Give the pool robot's wheel its running surface, 112 mm across. The wheels are free-running and one of them measures travel, so it must turn whenever the robot moves, though it carries only about 5 N under water. On the pool's edge a loaded robot puts 40 N on it.

The polypropylene wheel, measured outward from its inner edge:
- rim 102 mm across, slightly tapered, up to 18 mm; outer face at 20 mm;
- eight slots, 3.6 mm wide, through the rim from 0 to 16.8 mm;
- in the outer face a ring groove from 80 to 88 mm diameter, 1.4 mm deep, to be filled in the same colour;
- eight 3 mm holes from the groove to the back of the disc, in line with the slots.

The wheel arch leaves 120 mm diameter. Tiles, concrete, chlorine and sun. It must never creep or come off. 60,000 a year.

A separate stretched tyre could creep, and the coloured ring would be one more piece to glue. I inject TPE over the finished wheel, and one shot makes both.

The material flows from the tread through the eight rim slots, along the back of the disc and up through the holes into the face groove. Once set, these keys lock the tyre against turning and pulling off, so it doesn't rely on adhesion alone.

The tyre is 20 mm wide, with 3.5 mm of soft material between the rim and the foot of its ribs. Sixty cross ribs, 1.5 mm high, bring it to 112 mm. With only 5 N on the wheel they press on small areas and bite through the film on wet tiles. 

The ribs taper toward the outer side, so the tyre draws straight out of the mould. They end 4 mm before the outer edge, in a smooth shoulder rounded by 2.5 mm.

The model, in build123d:

```python
"""Tyre. Moulded over the wheel: ribbed tread, round shoulder, and the ring inlaid in the disc."""

from functools import cache
from math import cos, radians, sin, tan
from build123d import *

DRAFT = tan(radians(1))
RIB_DRAFT = tan(radians(0.6))
WHEEL_R = 56
WHEEL_W = 20
RIM_R, DISC_R, DISC_T, INLAY_R, TREAD_RIBS, TYRE_KEYS = 51, 47.5, 3.2, (40, 44), 60, 8
RIM_TAPER = 0.3
HUB_CAP_R = 15
WHEEL_PIN_D = 17
MAGNETS, MAGNET_R, MAGNET, MAGNET_Z = 4, 31, (12, 6), 2  # north and south face the sensor in turn
MAGNET_SOCKET_D, MAGNET_LID_T = 15.6, 1


def polar(r, bearing):
    """The point r from the axis; bearings count from -y toward +x."""
    return r * sin(radians(bearing)), -r * cos(radians(bearing))


def ring_of(r, first, count):
    return [polar(r, first + 360 * k / count) for k in range(count)]


def turns(bearings):
    return [Rot(0, 0, b) for b in bearings]


def outline(points, z=0, grow=0):
    """A face through corners (x, y) or (x, y, radius), offset outward by grow."""
    spots = [Vector(p[0], p[1], z) for p in points]
    hand = 1 if sum(a.cross(b).Z for a, b in zip(spots, spots[1:] + spots[:1])) > 0 else -1
    corners = []
    for k, (p, here) in enumerate(zip(points, spots)):
        come, go = (here - spots[k - 1]).normalized(), (spots[(k + 1) % len(spots)] - here).normalized()
        out = (come + go).cross(Vector(0, 0, hand)) / (1 + come.dot(go))
        here, bulge = here + out * grow, 1 if come.cross(go).Z * hand > 0 else -1
        if len(p) == 2:
            corners.append([here])
            continue
        radius = max(p[2] + bulge * grow, 0.2)
        back = radius * tan(radians(come.get_angle(go)) / 2)
        corners.append([here - come * back, here - (out - out.normalized()) * radius * bulge, here + go * back])
    edges = []
    for corner, following in zip(corners, corners[1:] + corners[:1]):
        edges += [Edge.make_three_point_arc(*corner)] if len(corner) == 3 else []
        edges.append(Edge.make_line(corner[-1], following[0]))
    return Face(Wire(edges))


def oblong(x0, x1, y0, y1, radius=0):
    return [(x, y, radius)[: 3 if radius else 2] for x, y in [(x0, y0), (x1, y0), (x1, y1), (x0, y1)]]


def turn(profile, mode=Mode.ADD):
    """Revolves a profile of (r, z) corners about Z."""
    revolve(Plane.XZ * outline(profile), Axis.Z, mode=mode)


def across(profile, x0, x1, mode=Mode.ADD):
    """Extrudes a profile of (y, z) corners along X."""
    extrude(Plane.YZ * outline(profile, x0), x1 - x0, dir=(1, 0, 0), mode=mode)


def wall(points, z0, z1, draft=DRAFT, grow=0, mode=Mode.ADD):
    """A drafted extrusion, true to its outline at z0 and narrower toward z1 (wider, if the draft is negative)."""
    add(Solid.make_loft([outline(points, z, grow - draft * abs(z - z0)).outer_wire() for z in (z0, z1)], True), mode=mode)


def pin(d, z0, z1, draft=DRAFT, mode=Mode.ADD):
    """A boss or cored hole of diameter d at z0, narrower toward z1 (wider, if the draft is negative)."""
    base, high = Plane((0, 0, z0), x_dir=(1, 0, 0), z_dir=(0, 0, z1 - z0)), abs(z1 - z0)
    add(Solid.make_cone(d / 2, d / 2 - draft * high, high, base) if draft else Solid.make_cylinder(d / 2, high, base), mode=mode)


def bore(d, z0, z1, draft=0):
    pin(d, z0, z1, draft, Mode.SUBTRACT)


WHEEL_BACK = WHEEL_W - DISC_T
MAGNET_SPOTS = ring_of(MAGNET_R, 180 / TYRE_KEYS, MAGNETS)
TYRE_KEY_TURNS = turns(360 * (k + 0.5) / TYRE_KEYS for k in range(TYRE_KEYS))


@cache
def make_wheel():
    hub, cap = WHEEL_PIN_D / 2 + 0.15, WHEEL_BACK - 0.3
    with BuildPart() as spoke:
        wall(oblong(-1, 1, -DISC_R - 0.5, -hub - 2), cap - 1, 4, RIB_DRAFT)
        wall(oblong(-1.05, 1.05, -DISC_R - 0.5, -HUB_CAP_R - 2), WHEEL_BACK, cap - 1.5, RIB_DRAFT)
    with BuildPart() as slot:  # the tyre keys through the rim and out to its inlay
        wall(oblong(-1.8, 1.8, -RIM_R - 2, -DISC_R + 0.9), 0, WHEEL_BACK)
        with Locations((0, -sum(INLAY_R) / 2)):
            pin(3, WHEEL_BACK, WHEEL_W, 0)
    with BuildPart() as wheel:
        turn([(hub + 0.5, 0), (hub + 3, 0), (hub + 3.2, cap - 3), (HUB_CAP_R + 2.5, cap - 3), (HUB_CAP_R + 3.2, WHEEL_BACK), (DISC_R - 0.2, WHEEL_BACK), (DISC_R + 0.1, 0), (RIM_R, 0), (RIM_R - RIM_TAPER, WHEEL_W - 2),
              (DISC_R + 0.05, WHEEL_W - 2), (DISC_R, WHEEL_W), (INLAY_R[1], WHEEL_W), (INLAY_R[1] - 0.05, WHEEL_W - 1.4), (INLAY_R[0] + 0.05, WHEEL_W - 1.4), (INLAY_R[0], WHEEL_W),
              (HUB_CAP_R + 0.1, WHEEL_W), (HUB_CAP_R, cap), (hub + 0.4, cap), (hub, cap - 0.4), (hub + 0.2, 0.4)])
        with PolarLocations(0, TYRE_KEYS):
            add(spoke.part)
        with Locations(*MAGNET_SPOTS):  # sockets for the magnets
            pin(MAGNET_SOCKET_D, MAGNET_LID_T, WHEEL_BACK, -DRAFT)
            bore(MAGNET[0] + 0.45, MAGNET_LID_T, MAGNET_Z + MAGNET[1], DRAFT)
            bore(MAGNET[0] + 0.9, MAGNET_LID_T, MAGNET_LID_T + 0.35, 1)
            bore(MAGNET[0] - 1.6, MAGNET_Z + MAGNET[1], WHEEL_BACK, DRAFT)
        with Locations(*TYRE_KEY_TURNS):
            add(slot.part, mode=Mode.SUBTRACT)
    return wheel.part


root, pitch = WHEEL_R - 1.5, 360 / TREAD_RIBS
tread = lambda z, less: outline([polar(r - less, pitch * (k + f + way * less / 4)) for k in range(TREAD_RIBS) for r, f, way in ((root, -0.38, 1), (WHEEL_R, -0.28, 1), (WHEEL_R, 0.28, -1), (root, 0.38, -1))], z)
with BuildPart() as key:
    wall([(-2.3, -RIM_R - 1), (2.3, -RIM_R - 1), (2.3, -INLAY_R[0]), (-2.3, -INLAY_R[0])], WHEEL_BACK + 0.5, 0)
    across([(-INLAY_R[0] - 0.3, WHEEL_BACK - 2), (-DISC_R + 1.8, WHEEL_BACK - 5), (-DISC_R + 1.5, -1), (-30, -1), (-30, WHEEL_BACK - 2)], -4, 4, Mode.SUBTRACT)
    with Locations((0, -sum(INLAY_R) / 2)):
        pin(3.4, WHEEL_BACK, WHEEL_W - 0.5, 0)
with BuildPart() as tyre:
    loft([tread(0, 0), tread(WHEEL_W - 4, 0.28)], ruled=True)
    turn([(0, WHEEL_W - 4), (root - 0.35, WHEEL_W - 4), (root - 0.45, WHEEL_W, 2.5), (0, WHEEL_W)])
    turn([(0, -1), (RIM_R - 1.5, -1), (RIM_R - 1.5, WHEEL_W - 2.5), (INLAY_R[1] + 1, WHEEL_W - 2.5), (INLAY_R[1] + 1, WHEEL_W + 1), (0, WHEEL_W + 1)], Mode.SUBTRACT)
    turn(oblong(INLAY_R[0] - 1, INLAY_R[1] + 0.5, WHEEL_W - 2, WHEEL_W))
    with Locations(*TYRE_KEY_TURNS):
        add(key.part)
    add(make_wheel(), mode=Mode.SUBTRACT)

result = tyre.part
```
